Two inductive sensors, 18 mm across with 8 mm range, look inward through the wall of a camera column's fixed tube. They must see a flag on the moving stage near each end of its stroke, and the flag's edge also corrects the height count.

Measure from the tube's inner wall face and from the underside of the stage's foot, which carries the flag. The sensor noses lie 0.3 mm behind the wall face. With the stage down, the lower sensor's axis is 49 mm below the foot; with it up, the upper one is 106 mm below, or 122 mm when its end switch has stopped an overrun. The foot offers two M4 threads from below, 12.5 mm off the wall and 12 mm apart. On its way down the flag passes a floor notch 32 mm wide that reaches 7.4 mm from the wall. Ten a year, indoors, no load.

Inductive sensors see steel best, so the flag is zinc-plated DC01 sheet, 1.52 mm thick, laser-cut and folded once into an L.

The long leg hangs 125 mm below the foot. That still covers the upper sensor's axis at the 122 mm overrun. It is 24 mm wide, more than the sensor's 18 mm face, and leaves 4 mm a side in the floor notch. It hangs 2 mm off the wall, so the sensing gap is 2.3 mm of the 8 mm available, and its inner face at 3.5 mm stays well within the notch.

The short leg is 18 mm and lies under the foot, with two 4.5 mm holes for the M4 screws. The cut lower end is the edge that corrects the count at the lower sensor, so it stays straight and square.

The part in CadQuery (millimetres):

```python
"""Limit vane. Hangs from the stage's foot and covers a limit sensor near each end of the stroke; x runs down it from the foot's underside,
z along its short leg from its wall-side face, which hangs 2 mm off the tube's inner wall face."""

import cadquery as cq

VANE_W = 24
VANE_L = 125
VANE_T = 1.52
VANE_FOOT = 18
VANE_SCREWS = [(10.5, -6), (10.5, 6)]
CLEARANCE = {3: 3.4, 4: 4.5, 5: 5.5, 6: 6.6, 8: 9, 10: 11, 12: 13}

vane = (
    cq.Workplane("XZ")
    .polyline([(0, 0), (VANE_L, 0), (VANE_L, VANE_T), (VANE_T, VANE_T), (VANE_T, VANE_FOOT), (0, VANE_FOOT)])
    .close()
    .extrude(VANE_W / 2, both=True)
    .edges(cq.selectors.NearestToPointSelector((0, 0, 0)))
    .fillet(2 * VANE_T)
    .edges(cq.selectors.NearestToPointSelector((VANE_T, 0, VANE_T)))
    .fillet(VANE_T)
)

screw_holes = (
    cq.Workplane("YZ")
    .pushPoints([(y, z) for z, y in VANE_SCREWS])
    .circle(CLEARANCE[4] / 2)
    .extrude(VANE_T)
)

result = vane.cut(screw_holes)
```
